A gearbox hangs on a cart's driven axle, and an arm with a rubber bush keeps it from turning. This lug ties the arm's 20 mm pin to the frame. With the pin's centre as datum, the upright back of a steel cross beam lies 88 mm to the rear. It reaches from 87 to 287 mm above the datum and is the only place to fix it to. The bush's inner sleeve, 30 mm long, is clamped against the lug's side face. Starting and braking push the pin up or down with up to 2.3 kN, including the drive's weight, and the direction reverses. One lug goes into each cart, 60 a year.

The pin sits lower than the beam, so the lug reaches down and forward from its weld. It is laser-cut from 20 mm S235 plate.

Its upright edge is 150 mm long and starts 10 mm above the beam's lower edge, which leaves room for the weld to run round. The force acts 88 mm from that edge: 2.3 kN × 88 mm = 0.2 kN·m. On a 150 × 20 mm section this is under 3 MPa. Even the slanting neck, about 70 mm wide, would see only about 12 MPa from the whole moment. The bush also pulls beside the plate, 15 + 10 = 25 mm from its middle, and bends the neck sideways: 2,300 × 25/(70 × 20²/6) = 12 MPa. Together that is about 25 MPa, roughly a tenth of what S235 yields at.

The thickness gives the pin a long bearing, at 2,300/(20 × 20) = 6 MPa, and the clamped sleeve a firm face.

The eye is cut at 20.4 mm. That slight play lets the pin slide in, and the clamping takes it up. It is only 0.2 mm a side, though, and a welded frame can be out by 1 mm or more. Up and down the arm swings to suit; fore and aft it can't. So the lug is welded on after the driven axle's seats, with a dummy pin through its eye that a jig holds 520 mm from the axle's centre, as the arm will. The beam can be out too: where it lies too close, the lug's upright edge is ground back to suit, and where it leaves a gap, the fillet welds are made larger by as much. Then the hole needs no boring in place.

The part in build123d (millimetres):

```python
"""Torque lug, drawn lying flat: X points to the cart's rear and Y up. Its eye is the origin; the upright edge is welded to the back of the first cross beam"""

from math import cos, radians, sin
from build123d import *

DECK_Z = 610
MAT_T, DECK_T = 8, 10
UNDER = DECK_Z - MAT_T - DECK_T  # underside of the deck plate
END_Y = 1830
BEAM_H = 200
BEAM_T = 8
BAYS = 7
BAY = (2 * END_Y + BEAM_T) / BAYS
BEAM_YS = [-END_Y - BEAM_T + BAY * k for k in range(1, BAYS)]  # backs of the channels
WHEELBASE = 1800
FLANGE_D = 340
DRIVEN_Y = -WHEELBASE / 2
AXLE_Z = FLANGE_D / 2
TILT = 15
ARM_X = 520
PIN_D = 20
LUG_T, LUG_R, LUG_H = 20, 35, 150
PIN_Y, PIN_Z = DRIVEN_Y - ARM_X * cos(radians(TILT)), AXLE_Z + ARM_X * sin(radians(TILT))


def outline(points, plane=Plane.XY):
    """A closed outline. A third number in a point rounds that corner."""
    with BuildSketch(plane) as sketch:
        with BuildLine():
            Polyline([p[:2] for p in points], close=True)
        make_face()
        for x, y, radius in (p for p in points if len(p) == 3):
            fillet(sketch.vertices().sort_by_distance((x, y, 0))[0], radius)
    return sketch.sketch


x, y = BEAM_YS[0] - PIN_Y, UNDER - BEAM_H + 10 - PIN_Z
with BuildPart() as lug:
    extrude(outline([(x, y), (x, y + LUG_H), (x - 30, y + LUG_H), (-LUG_R, 10, LUG_R), (-LUG_R, -LUG_R, LUG_R - 5), (LUG_R - 10, -LUG_R, LUG_R - 5)]),
            LUG_T, dir=(0, 0, 1))
    with Locations((0, 0, LUG_T)):
        Hole((PIN_D + 0.4) / 2)

result = lug.part
```
